A 16 mm aluminium plate carries the power electronics of an RF generator on both faces. This tube takes the cooling water through it.

Positions in mm, x from the plate's middle, y back from the front panel's face:
- The plate spans x ±208.5 and y 66 to 542. The tube lies in a groove in its underside and may not stand out of it.
- Four RF transistors sit underneath at x ±50 and ±90, y 228, with about 120 W each. Total heat is 1,350 W.
- A cable opening 34 across at (140, 148) stays free.
- Both ends point to the rear and enter brazing sockets at x ±175, which open at y 507 and are 10 deep.
- Water: 4.5 L/min at 20 to 30 °C, 5 bar, proved at 8 bar. It may touch no aluminium.
- A leak inside the plate can't be repaired.
- Yearly need: 600.

Because a leak inside the plate would scrap it, the tube is one length of soft copper, about 2.1 m, with no joint between its two ends. Copper also keeps the water off the aluminium and can be brazed.

It is 10 mm across with a 1 mm wall. At 8 bar the wall sees 0.8 × 4 / 1 = 3.2 MPa, which is little even for soft copper. In the 8 mm bore, 4.5 L/min runs at 75,000 / 50 = 1,500 mm/s, fast enough to be turbulent and carry heat well from the wall.

Six legs stand 70 mm apart. That puts the ends at x ±175 and a leg 15 mm to the side of every transistor. All five bends have the same 35 mm radius, so one bending tool makes them. At 3.5 times the diameter it is gentle for this wall. One front bend runs round the cable opening.

The part in OpenSCAD (millimetres):

```openscad
// Water tube.

$fn = 96;

DEPTH = 545;
SHEET = 2;
PLATE_T = 16;
TUBE_D = 10;
TUBE_WALL = 1;
GROOVE_DEPTH = 10.2;
BOND = 0.05;
TUBE_LEGS = 6;
TUBE_PITCH = 70;
TUBE_FRONT = 150;  // front and rear: centres of the bends
TUBE_REAR = 365;
TUBE_X = (TUBE_LEGS - 1) * TUBE_PITCH / 2;
TUBE_Z = GROOVE_DEPTH - BOND - (TUBE_D + PLATE_T) / 2;
FITTING_L = 36;
SOCKET_L = 10;
TUBE_END = DEPTH - SHEET - FITTING_L + SOCKET_L;

// Stations along the centre line: [x, y, heading]
function serpentine() = [
    [-TUBE_X, TUBE_END, -90],
    for (leg = [0 : TUBE_LEGS - 2])
        let (
            x = -TUBE_X + (leg + 0.5) * TUBE_PITCH,
            y = [TUBE_FRONT, TUBE_REAR][leg % 2],
            way = [-1, 1][leg % 2],
            steps = $fn / 2
        )
        for (i = [0 : steps])
            let (a = 180 * i / steps)
            [x - TUBE_PITCH / 2 * cos(a), y + way * TUBE_PITCH / 2 * sin(a), way * (90 - a)],
    [TUBE_X, TUBE_END, 90]
];

// Round tube swept through the stations of a level path
module tube(path, d, wall) {
    n = $fn;
    last = len(path) - 1;

    // Each station has an outer ring, then an inner ring
    points = [
        for (p = path, r = [d / 2, d / 2 - wall], j = [0 : n - 1])
            let (a = 360 * j / n)
            [p[0] + r * cos(a) * sin(p[2]), p[1] - r * cos(a) * cos(p[2]), r * sin(a)]
    ];

    function outer(i, j) = i * 2 * n + j % n;
    function inner(i, j) = outer(i, j) + n;

    faces = [
        for (i = [0 : last - 1], j = [0 : n - 1]) each [
            [outer(i, j), outer(i, j + 1), outer(i + 1, j + 1), outer(i + 1, j)],
            [inner(i, j), inner(i + 1, j), inner(i + 1, j + 1), inner(i, j + 1)]
        ],
        // open ends
        for (j = [0 : n - 1]) each [
            [outer(0, j + 1), outer(0, j), inner(0, j), inner(0, j + 1)],
            [outer(last, j), outer(last, j + 1), inner(last, j + 1), inner(last, j)]
        ]
    ];

    polyhedron(points = points, faces = faces, convexity = 2 * TUBE_LEGS);
}

translate([0, 0, TUBE_Z])
    tube(serpentine(), TUBE_D, TUBE_WALL);
```
